This rod carries a crank's pull out of a sealed housing to a finger's cord. It is wet at the lower end. 1,600 a year.

Datum: the crank pin's axis; distances run down the rod.

- Top: an M3 stud from the crank's joint, its shoulder at 3.5 mm and its tip at 12.5 mm. Turning the rod on it sets the cord's tension, with the finger removed, from below; leave 1.5 mm for that.
- Seal: a 5.1 mm guide and an O-ring for a 5 mm rod. The rod is pushed up through the ring on assembly. In service the ring's groove comes down to 43.7 mm; nothing that could cut the ring may reach it.
- Bottom: a 1.2 mm rope with a barrel nipple, 3 mm in diameter and 2.5 long, lying crosswise at 51.3 mm. It must slip out sideways for a finger change. When slack, the rope pushes it up about 3.7 mm.
- Nothing may go below 54.7 mm.

Pull: 100 N, 350 N at stall.

The ring wants a smooth, rust-free surface, so I start from ground and polished stainless bar, 5 mm in 303, which also cuts well. At 49.5 mm long the rod runs from 5 to 54.5 mm below the pin.

Its upper end tapers at 15° over 2 mm to 3.9 mm, with both edges rounded, so it opens the O-ring without nicking it.

The nipple lies in a blind slot 3.1 mm wide, open to one side, in which it can rise 4 mm. The slot's top stays 2 mm below the ring's groove, or 0.5 mm with all the adjustment used. A 1.4 mm slit lets the rope out below and takes a screwdriver: half a millimetre of tension a turn.

Under the nipple the two lips are 1.65 mm deep, tied behind the slit by 1.8 mm of metal. Beside the slot about 8.2 mm² remains, 43 MPa on average at 350 N. The lips also bend, so a sample should be pulled to prove them.

The part in OpenSCAD (millimetres):

```openscad
/*
Pull rod. z runs up from its lower end, which lies 54.5 mm below the crank pin's axis. Its keyhole takes a cord's nipple from one side, -y, and its back wall ties the two lips. With the finger out, a driver in the slit sets the tension, 0.5 mm a turn
*/

$fn = 96;
eps = 0.01;

EDGE = 0.3;
LEAD_IN = 0.5;
CORD_D = 1.2;
NIPPLE_D = 3;  // a barrel swaged on the cord's upper end
NIPPLE_L = 2.5;
ROD_D = 5;
ROD_L = 49.5;
ROD_THREAD = 9.5;
ROD_DRILL = 11.5;
// the upper end enters its O-ring by a lead-in to ISO 3601-2, both edges rounded
ROD_LEAD_ANGLE = 15;
ROD_LEAD_L = 2;
ROD_TIP_R = 0.2;
ROD_BLEND_R = 1;
ROD_TIP_D = ROD_D - 2 * ROD_LEAD_L * tan(ROD_LEAD_ANGLE);
KEYHOLE_D = NIPPLE_D + 0.1;
KEYHOLE_Z = 3.2;
KEYHOLE_SLIT = CORD_D + 0.2;
KEYHOLE_RISE = 4;  // a grip shortens the finger: the idle cord's nipple rises in its keyhole, and the rope stays straight
KEYHOLE_BACK = NIPPLE_L / 2 + 0.1;

r = ROD_D / 2;

function arc(centre, radius, from, to, steps) =
    [for (i = [0:steps])
        let (a = from + (to - from) * i / steps)
        centre + radius * [cos(a), sin(a)]];

module section() {
    blend = [r - ROD_BLEND_R, ROD_L - ROD_LEAD_L - ROD_BLEND_R * tan(ROD_LEAD_ANGLE / 2)];
    tip = [ROD_TIP_D / 2 - ROD_TIP_R * tan((90 - ROD_LEAD_ANGLE) / 2), ROD_L - ROD_TIP_R];
    polygon(concat(
        [[0, 0], [r - EDGE, 0], [r, EDGE]],
        arc(blend, ROD_BLEND_R, 0, ROD_LEAD_ANGLE, 6),
        arc(tip, ROD_TIP_R, ROD_LEAD_ANGLE, 90, 20),
        [[0, ROD_L]]
    ));
}

module bore(d, depth) {
    translate([0, 0, ROD_L - depth])
        cylinder(h = depth + eps, d = d);
}

module keyhole() {
    // lead-in
    translate([0, -r - eps, KEYHOLE_Z])
        rotate([-90, 0, 0])
            cylinder(h = LEAD_IN + 2 * eps, r1 = KEYHOLE_D / 2 + LEAD_IN + eps, r2 = KEYHOLE_D / 2 - eps);
    // slot for the nipple
    translate([0, KEYHOLE_BACK, KEYHOLE_Z])
        rotate([90, 0, 0])
            linear_extrude(ROD_D)
                hull()
                    for (y = [0, KEYHOLE_RISE])
                        translate([0, y]) circle(d = KEYHOLE_D);
    // slit for the cord
    translate([-KEYHOLE_SLIT / 2, KEYHOLE_SLIT / 2 - ROD_D, -eps])
        cube([KEYHOLE_SLIT, ROD_D, KEYHOLE_Z + eps]);
}

difference() {
    rotate_extrude() section();
    bore(3, ROD_THREAD);
    bore(2.5, ROD_DRILL);
    keyhole();
}
```
